Behind a 128 × 78 mm hatch in the rear wall of a bench tester lie mains leads and 25 W of electrics, which take in cool air lower down. The part wanted here shuts the hatch, lets the warm air out, keeps fingers away from the mains and must itself be earthed; it comes off for service. From the hatch's middle, the powder-coated wall has earthed M3 nuts 70 mm to each side and 35 mm up and down, and it is free for 54 mm upward, 64 mm downward and 90 mm to each side, up to top corners of 18 mm radius; yearly need: 300.

Earthing decides the material. Bare 304 touches the heads of its own screws, and these run into earthed nuts, so the cover needs no earth lead that somebody could forget after service. A painted cover would need bare spots under the heads.

It is a flat plate of 1.5 mm brushed sheet, laser-cut and deburred, 152 × 90 mm. It laps the hatch by 12 mm at the sides, where the screws are, and by 6 mm above and below. The four screw holes are 3.4 mm wide.

Eleven upright slots of 30 × 3 mm let the air out. Each opens 27 × 3 + 7 = 88 mm², together about 970 mm². A finger cannot enter 3 mm. At a pitch of 10 mm, 7 mm of metal stays between the slots, so the plate remains stiff enough to handle.

The part in FreeCAD (millimetres):

```python
"""Rear cover. Bare, so that its screws earth it."""

import FreeCAD as App
import Part
from FreeCAD import Vector

CLEAR = {3: 3.4, 4: 4.5, 5: 5.5, 6: 6.6, 8: 9}  # ISO 273 medium
SHEET = 1.5
VENT_L, VENT_W, VENT_PITCH = 30, 3, 10
HIGH_VENTS = 11
HATCH_COVER, HATCH_COVER_R, HATCH_SCREWS = (152, 90), 4, (140, 70)


def corners(a, b):
    return [(i * a / 2, j * b / 2) for i in (-1, 1) for j in (-1, 1)]


def vent(x):
    """A slot along y, centred on x."""
    r = VENT_W / 2
    h = VENT_L / 2 - r
    a, b = Vector(x + r, -h, 0), Vector(x + r, h, 0)
    c, d = Vector(x - r, h, 0), Vector(x - r, -h, 0)
    outline = Part.Wire([
        Part.LineSegment(a, b).toShape(),
        Part.Arc(b, Vector(x, h + r, 0), c).toShape(),
        Part.LineSegment(c, d).toShape(),
        Part.Arc(d, Vector(x, -h - r, 0), a).toShape(),
    ])
    return Part.Face(outline).extrude(Vector(0, 0, SHEET))


length, width = HATCH_COVER
cover = Part.makeBox(length, width, SHEET, Vector(-length / 2, -width / 2, 0))
upright = [e for e in cover.Edges if e.BoundBox.ZLength > SHEET / 2]
cover = cover.makeFillet(HATCH_COVER_R, upright)

vents = [vent((i - (HIGH_VENTS - 1) / 2) * VENT_PITCH) for i in range(HIGH_VENTS)]
holes = [
    Part.makeCylinder(CLEAR[3] / 2, SHEET, Vector(x, y, 0))
    for x, y in corners(*HATCH_SCREWS)
]
cover = cover.cut(vents + holes)

result = cover
Part.show(result)
```
